A robot's battery slides in and out sideways, and nine leads of 3 to 7 mm must cross above it without ever hanging into its way. This part carries them.

Datum: midway between two bulkheads; z = 0 at the bottom of their notches.
- The bulkheads are 2 mm sheet, outer faces at y = ±99. Each has a notch 168 wide, open at the top, its lower corners rounded by 8.
- Each has M4 nuts on its inner side at x = ±40, z = -9, with screws from outside.
- The battery's strap passes below, its top at z = -1.4.
- A tray closes the space above; nuts under it reach down to z = 27.
- Leads are laid in from above and must not touch a cut edge where they enter or leave.
- The leads' own weight is the only load. Vibration from driving.
- 30 a year.

An open channel lets the leads drop in from above, and the tray serves as its lid. I cut it from 2 mm 5052 and fold it: floor, two walls and two ends.

The ends turn down over the bulkheads' outer faces. So a lead leaves over a rounded bend, not a sheared edge, and the same 19 mm flaps take the four screws. But the walls stand 156 apart inside and the bends are only 148 wide: in the 4 mm left at either side, a 3 mm lead would rub on the sheared ends of floor and wall. So a strip of self-adhesive EPDM foam, 20 high and 10 thick, is stuck along the inside of each wall, flush with its top and both ends. The 1 mm left under it is too low for a lead. The strips keep every lead at least 6 mm inside the ends of the bends, and leave 136 mm between them; nine leads side by side need 63 at most. Cable clips would hold only the leads that are in them.

The floor's underside lies at z = 2. That is the inside bend radius, so the bend clears the notch's edge, and the strap below has 3.4 mm.

The channel is 160 wide outside, and its walls stand 23 high, to z = 25, 2 mm under the tray's nuts. The walls stop 2 mm short of each bulkhead. The flaps are only 148 wide, which passes between the notch's rounded corners and leaves relief beside the wall bends. It stays bare, as nobody sees it.

The part in CadQuery (millimetres):

```python
"""Lead duct. A channel over the battery, with the electronics tray for its lid. Its ends are folded down over the bulkheads, so that the leads, which a foam strip on each wall holds clear of it, leave over a bend. z = 0 is the floor's underside, 2 above the bottom of the bulkheads' notches."""

import cadquery as cq

SHEET, BEND = 2, 2  # the sheet's thickness, and its inside bend radius
BAY_FRONT = -45
BAY_BACK = 155
PROFILE = 20
POST_Y = (BAY_FRONT + 2 * SHEET + PROFILE / 2, BAY_BACK - SHEET - PROFILE / 2)
BAY_Y = sum(POST_Y) / 2
Z_NOTCH = 229
DUCT_X, DUCT_WALL, DUCT_FLANGE, DUCT_SCREWS_X, Z_DUCT_SCREWS = 80, 23, 19, (-40, 40), 220
Z_DUCT = Z_NOTCH + BEND
CLEAR = {3: 3.4, 4: 4.5, 5: 5.5, 6: 6.6}

DUCT_Y = BAY_BACK - BAY_Y  # from the bay's middle to either bulkhead's outer face

relief = SHEET
channel_length = 2 * (DUCT_Y - BEND - relief)
flange_width = 2 * (DUCT_X - SHEET - BEND - relief)

# The floor with its two walls folded up
channel = (
    cq.Workplane("XY")
    .box(2 * DUCT_X, channel_length, DUCT_WALL, centered=(True, True, False))
    .edges("|Y and <Z")
    .fillet(BEND + SHEET)
)
channel_inside = (
    cq.Workplane("XY", origin=(0, 0, SHEET))
    .box(2 * (DUCT_X - SHEET), channel_length, DUCT_WALL - SHEET, centered=(True, True, False))
    .edges("|Y and <Z")
    .fillet(BEND)
)

# The floor with its two ends folded down
ends = (
    cq.Workplane("XY", origin=(0, 0, -DUCT_FLANGE))
    .box(flange_width, 2 * (DUCT_Y + SHEET), DUCT_FLANGE + SHEET, centered=(True, True, False))
    .edges("|X and >Z")
    .fillet(BEND + SHEET)
)
ends_inside = (
    cq.Workplane("XY", origin=(0, 0, -DUCT_FLANGE))
    .box(flange_width, 2 * DUCT_Y, DUCT_FLANGE, centered=(True, True, False))
    .edges("|X and >Z")
    .fillet(BEND)
)

# Screw holes through both end flanges
screws = (
    cq.Workplane("XZ")
    .pushPoints([(x, Z_DUCT_SCREWS - Z_DUCT) for x in DUCT_SCREWS_X])
    .circle(CLEAR[4] / 2)
    .extrude(DUCT_Y + 2 * SHEET, both=True)
)

result = channel.cut(channel_inside).union(ends.cut(ends_inside)).cut(screws)
```
